Road water and salt must stay out of a wheel bearing, and its grease in, at the end that faces the car. The seal for this turns with the hub at up to 1,800 rpm, between -40 and 120 °C. Heights count from the shoulder in the hub's 68 mm seat. On it rests the seal's phosphated steel core, an L of 0.61 mm sheet: bore 56.8 mm, outside 66.1 mm, wall 3.9 mm high. A steel ring closes the seat at 5.2 mm and must not bear on the seal. The running faces stand still: a sleeve 51.6 mm across and, square to it, a disc whose underside is at 5.3 mm and flat from 57 to 59 mm diameter. The disc's rim is 62 mm across and turns down to 4.2 mm. The bearing is on the low side. Yearly need: 200,000.

Nitrile resists grease and bonds to the phosphated core, so it is vulcanised on in a compression mould.

Outside, one raised band grips the seat. It is 68.3 mm across, 1.5 mm wide at full size and 1.1 mm thick, so the seat squeezes it by 0.15 / 1.1 = 14%. Above it the rubber stands 0.1 mm clear, which gives the displaced rubber somewhere to go. It ends at 4.75 mm, 0.45 mm below the steel ring.

The lining leaves a 0.4 mm gap round the disc's rim, the first barrier to water. Behind it an axial lip is moulded 0.4 mm into the disc. Two radial lips follow on the sleeve: a dirt lip with 0.35 mm of bite, leaning outward, and a grease lip with 0.2 mm, leaning toward the balls. All are 0.9 mm thick and grow from one stiff heel, so bending one does not lift another.

The model, in FreeCAD:

```python
"""Inboard seal."""

import math

import FreeCAD as App
import Part
from FreeCAD import Vector

IN_SEAT_R = 34
IN_SEAT_Z = 51
IN_LAND_R = 25.25  # the bearing ring that the slinger, the sleeve with its disc, is pressed on
SHEET, BEND = 0.61, 0.7  # thickness and inside radius
GRIP = 0.05  # interference of the slinger on that ring, a side; its sleeve is sized in the die
COVER, SQUEEZE = 0.85, 0.15  # rubber round the steel case, and how far the hub's seat squeezes it
SEAL_LEAD_W, SEAL_LEAD_H = 0.4, 0.8  # lead-in of that rubber
BAND_FOOT_Z, BAND_TOP_Z = 0.3, 2.6  # the inboard cover grips by one raised band, with room under it to bulge
COVER_PLAY = 0.1  # above the band it stands clear of the seat, which makes room for the rubber that the fit displaces
IN_CASE_H, IN_CASE_BORE_R = 3.9, 28.4  # its rubber ends below the hub's face, so the steel ring that closes the seat bears on the hub alone
SLINGER_R, LABYRINTH = 31, 0.4  # its rim, and the gap from there to the seal
SLINGER_Z = 51
SLINGER_H = 5.9
LIP_T, LIP_FILLET = 0.9, 0.25  # the thinnest lip that the mould fills, and the radius at its root
LIP_RAKE = 0.2  # cuts its end back to an edge that is steep toward what it holds back
HEEL_R = 29.8  # foot of the stiff heel that keeps the three inboard lips from levering each other
FORK, CREST = (27, 2.2), (27.6, 4.2)  # where the two radial lips and the axial lip leave it
GREASE_Z = 0.9
DIRT_Z = 3.3
AXIAL_R = 28.9
GREASE_BITE = 0.2
DIRT_BITE = 0.35
AXIAL_BITE = 0.4
MID = SHEET / 2
IN_WALL_R = IN_SEAT_R - COVER_PLAY - COVER - MID
SLEEVE_R, DISC_Z = IN_LAND_R - GRIP + MID, SLINGER_H - MID


def lip(root, edge, side):
    """A lip as moulded: the root of its flank, its sealing edge, and its back at the tip and at the root. Fitted, it bends aside."""
    root, edge = Vector(root[0], 0, root[1]), Vector(edge[0], 0, edge[1])
    along = (edge - root).normalize()
    back = Vector(-along.z, 0, along.x) * (side * LIP_T)
    return [(point.x, point.z) for point in (root, edge, edge + back - along * LIP_RAKE, root + back)]


def fillet_points(before, corner, after, radius):
    """Start, middle and end of the arc that rounds a corner."""
    a, b = (before - corner).normalize(), (after - corner).normalize()
    half = a.getAngle(b) / 2
    setback = radius / math.tan(half)
    middle = corner + (a + b).normalize() * (radius / math.sin(half) - radius)
    return corner + a * setback, middle, corner + b * setback


GREASE_LIP = lip(FORK, (SLEEVE_R + MID - GREASE_BITE, GREASE_Z), 1)
DIRT_LIP = lip(FORK, (SLEEVE_R + MID - DIRT_BITE, DIRT_Z), -1)
AXIAL_LIP = lip(CREST, (AXIAL_R, SLINGER_Z - IN_SEAT_Z + DISC_Z - MID + AXIAL_BITE), -1)

band_r, cover_r, lining_r = IN_SEAT_R + SQUEEZE, IN_SEAT_R - COVER_PLAY, SLINGER_R + LABYRINTH
top, web_z = IN_CASE_H + COVER, SHEET + COVER

points = [
    (IN_CASE_BORE_R, SHEET), (IN_WALL_R - BEND, MID), (IN_WALL_R, MID + BEND), (IN_WALL_R, BAND_FOOT_Z),
    (band_r - SEAL_LEAD_W, BAND_FOOT_Z), (band_r, BAND_FOOT_Z + SEAL_LEAD_H), (band_r, BAND_TOP_Z),
    (cover_r, BAND_TOP_Z + band_r - cover_r), (cover_r, top), (lining_r, top), (lining_r, web_z), (HEEL_R, web_z),
    *AXIAL_LIP[::-1], *DIRT_LIP[::-1], *GREASE_LIP[1:],
]
rounded = [(lining_r, web_z), AXIAL_LIP[3], DIRT_LIP[3], FORK, GREASE_LIP[3]]

corners = [Vector(x, 0, z) for x, z in points + points[:1]]
edges = []
last = corners[0]
for i in range(1, len(points)):
    if points[i] in rounded:
        start, middle, end = fillet_points(corners[i - 1], corners[i], corners[i + 1], LIP_FILLET)
        edges.append(Part.LineSegment(last, start).toShape())
        edges.append(Part.Arc(start, middle, end).toShape())
        last = end
    else:
        edges.append(Part.LineSegment(last, corners[i]).toShape())
        last = corners[i]
edges.append(Part.LineSegment(last, corners[0]).toShape())
section = Part.Face(Part.Wire(edges))

# the sheet-metal case that the rubber is moulded round
bend_r, bend_z = IN_WALL_R - MID - BEND, SHEET + BEND
outer, inner = (SHEET + BEND) * math.sqrt(0.5), BEND * math.sqrt(0.5)
p1 = Vector(IN_CASE_BORE_R, 0, 0)
p2 = Vector(bend_r, 0, 0)
p3 = Vector(IN_WALL_R + MID, 0, bend_z)
p4 = Vector(IN_WALL_R + MID, 0, IN_CASE_H)
p5 = Vector(IN_WALL_R - MID, 0, IN_CASE_H)
p6 = Vector(IN_WALL_R - MID, 0, bend_z)
p7 = Vector(bend_r, 0, SHEET)
p8 = Vector(IN_CASE_BORE_R, 0, SHEET)
case_wire = Part.Wire([
    Part.LineSegment(p1, p2).toShape(),
    Part.Arc(p2, Vector(bend_r + outer, 0, bend_z - outer), p3).toShape(),
    Part.LineSegment(p3, p4).toShape(),
    Part.LineSegment(p4, p5).toShape(),
    Part.LineSegment(p5, p6).toShape(),
    Part.Arc(p6, Vector(bend_r + inner, 0, bend_z - inner), p7).toShape(),
    Part.LineSegment(p7, p8).toShape(),
    Part.LineSegment(p8, p1).toShape(),
])
case = Part.Face(case_wire).revolve(Vector(0, 0, 0), Vector(0, 0, 1), 360)

seal = section.revolve(Vector(0, 0, 0), Vector(0, 0, 1), 360).cut(case)

result = seal
Part.show(result)
```
